- Hangs a pinion's bearing housing under the saddle of a gantry bridge.
- Datum: shaft axis; x along the rack, y up.
- Saddle: its underside is at y = 136.8 and begins at x = −50. A 1 mm shim lies between. M10 screws come down at x = −35, 15 and 65, and 8 mm dowels at x = −10 and 40.
- Housing: 92 mm spigot, 20 mm long, and four M8 screws on a 110 mm circle, at 45°.
- Oiling wheel: M8 stud at x = 70, y = 12.7.
- The pinion's middle is 33 mm from the near face. Tooth force at y = 31.8: 5.0 kN along x, 1.9 kN down, 1.8 kN along the shaft.
- Scale and oil around it. 40 a year.

The thrust along the shaft bends the plate out of its plane. At the seat, 1.8 kN × 104 mm plus 1.9 kN × 43 mm gives 0.27 kN m. A 20 mm plate, 135 mm wide less its five holes, sees about 45 MPa there. S235 is ample, and 20 mm also leaves 5 mm of wall on each side of the M10 threads.

The blank is cut from plate. The 92 H7 bore and the top seat are then milled, because together they set the pinion's height. The seat lies at y = 135.8, which leaves the shim's 1 mm for adjusting backlash. It runs from x = −50 to 85 and so covers all the screws. The bore stays at least 19 mm inside the plate's edges. The lower corners are rounded. The M10 threads are 20 mm deep, and the dowel holes are finished together with the saddle once the mesh is set. The part is blackened, as paint would spoil the fits.

The part in CadQuery (millimetres):

```python
"""Hanger."""

import math
import cadquery as cq

PITCH = {5: 0.8, 6: 1, 8: 1.25, 10: 1.5, 12: 1.75, 16: 2, 18: 2.5, 20: 2.5}
BLOCK = {30: (97, 60, 45, 40, 40, 10), 20: (77, 44, 30, 36, 32, 6)}  # length, width, height over the seat, screws along and across, thread depth
DOWEL = (8, 40)
MODULE = 2
TOOTH_STEP = 20 / 3
PINION_TEETH = 30
FELT_TEETH = 18
PINION_R, FELT_R = (teeth * TOOTH_STEP / 2 / math.pi for teeth in (PINION_TEETH, FELT_TEETH))
RACK = 24
RACK_LINE = RACK - MODULE
FELT_AWAY = {"X": 70, "Y": 100, "Z": 80}  # from the pinion, along the rack
PAD = 12
COLUMN_TOP = 2610
CAP = (500, 500, 15)
RUNWAY = (180, 200, 6)
RUNWAY_Z = COLUMN_TOP + 2 * CAP[2] + RUNWAY[1] / 2
RUNWAY_TOP = RUNWAY_Z + RUNWAY[1] / 2
X_RACK_BACK = 2814
SHAFT_Z = X_RACK_BACK - RACK_LINE - PINION_R
SADDLE = (200, 1000, 20)
SADDLE_Z = RUNWAY_TOP + PAD + BLOCK[30][2]
SHAFT_Y = -450
HANGER, HANGER_SCREWS, HANGER_DOWELS = (65, 85, 20), (-35, 15, 65), (-10, 40)  # ahead of and behind the shaft, thickness
HANGER_SEAT = (-SADDLE[1] / 2 - SHAFT_Y, HANGER[1])
SHIM_T = 1
CARTRIDGE = (92, 160)
CARTRIDGE_PCD = 110


def blind_threads(body, size, spots, face, depth):
    body = body.copyWorkplane(face).pushPoints(spots).hole(size, depth)
    return body.copyWorkplane(face).pushPoints(spots).hole(round(size - PITCH[size], 1), depth + 3 * PITCH[size])


HANGER_TOP = SADDLE_Z - SHIM_T - SHAFT_Z
HANGER_FELT, HANGER_PIN_DEPTH = (FELT_AWAY["X"], PINION_R - FELT_R), DOWEL[1] - SADDLE[2] + 2

ahead, behind, thickness = HANGER
square = CARTRIDGE_PCD / math.sqrt(2)
part = (
    cq.Workplane("XY")
    .polyline([(-ahead, -ahead), (behind, -ahead), (behind, HANGER_TOP), (HANGER_SEAT[0], HANGER_TOP), (-ahead, ahead)])
    .close()
    .extrude(thickness)
    .edges("|Z and <Y")
    .fillet(ahead / 2)
    .faces(">Z")
    .workplane(origin=(0, 0, 0))
    .pushPoints([(0, 0)])
    .hole(CARTRIDGE[0])
    .rarray(square, square, 2, 2)
    .hole(8)
    .pushPoints([HANGER_FELT])
    .hole(8)
)
seat = cq.Workplane(cq.Plane(origin=(0, HANGER_TOP, thickness / 2), xDir=(1, 0, 0), normal=(0, 1, 0)))
part = blind_threads(part, 10, [(x, 0) for x in HANGER_SCREWS], seat, 20)
part = part.copyWorkplane(seat).pushPoints([(x, 0) for x in HANGER_DOWELS]).hole(DOWEL[0], HANGER_PIN_DEPTH)

result = part
```
